- The running surface of an AGV's driven wheel, on smooth concrete with 3 mm edges.
- Wheel axis: 75 mm above the floor.
- Rim: aluminium, 136 mm in diameter, 50 mm wide and 9 mm thick. It may be cut up to 4 mm deep to hold this part.
- Load: 0.9 kN on each wheel. Torque 24 N m rated and 48 N m peak, both ways.
- The vehicle turns on the spot, so the tread is scrubbed sideways under load.
- It must not creep on the rim, since the wheel's angle measures distance.
- Room: the wheel runs in an opening that starts 80 mm from its axis.
- 5 to 35 °C, indoors. 400 a year.

Creep is the main risk, so the tread is moulded straight onto the rim and also keyed to it. TPU is used for wear and grip. The rim is blasted and primed, and stands in the mould as an insert.

Thickness follows from the axle height: 75 - 68 = 7 mm. On the inside the tyre fills two grooves, 4 mm wide and 2 mm deep, which hold it sideways when the vehicle turns. Twelve pegs of 8 mm diameter, 4 mm deep, hold it round the rim. At 48 N m the rim sees 706 N, so each peg takes 59 N, or 1.2 MPa in shear, with no help from the bond.

The tread is crowned by 0.3 mm. The mould's parting line lies on that crown. Bevelled edges finish the sides.

The part in OpenSCAD (millimetres):

```openscad
// Tyre. A crowned polyurethane tread, moulded on the hub. It fills two grooves and twelve holes of the rim, which bear the peak torque at 1.2 MPa.

$fn = 96;

WHEEL_D = 150;
WHEEL_W = 50;
TREAD = 7;
// width or diameter, and depth, of what keys the tread to the rim
TREAD_GROOVE = [4, 2];
TREAD_PEGS = 12;
TREAD_PEG = [8, 4];
HUB_WEB = 8;

RIM_R = WHEEL_D / 2 - TREAD;
TREAD_MIDDLE = HUB_WEB - WHEEL_W / 2;
RIM = [
    [RIM_R, HUB_WEB - WHEEL_W],
    for (dz = [-15, 15], corner = [[0, -1], [1, -1], [1, 1], [0, 1]])
        [RIM_R - corner[0] * TREAD_GROOVE[1], TREAD_MIDDLE + dz + corner[1] * TREAD_GROOVE[0] / 2],
    [RIM_R, HUB_WEB]
];
TYRE = [
    [WHEEL_D / 2 - 2.3, HUB_WEB - WHEEL_W],
    [WHEEL_D / 2 - 0.3, HUB_WEB - WHEEL_W + 2],
    [WHEEL_D / 2, TREAD_MIDDLE],
    [WHEEL_D / 2 - 0.3, HUB_WEB - 2],
    [WHEEL_D / 2 - 2.3, HUB_WEB],
    for (i = [len(RIM) - 1 : -1 : 0]) RIM[i]
];

module blank() {
    rotate_extrude($fn = 240)
        polygon(TYRE);
}

module rim_pegs() {
    for (a = [0 : 360 / TREAD_PEGS : 359])
        rotate([0, 0, a])
            translate([RIM_R, 0, TREAD_MIDDLE])
                rotate([0, 90, 0])
                    cylinder(d = TREAD_PEG[0], h = 2 * TREAD_PEG[1], center = true);
}

union() {
    blank();
    rim_pegs();
}
```
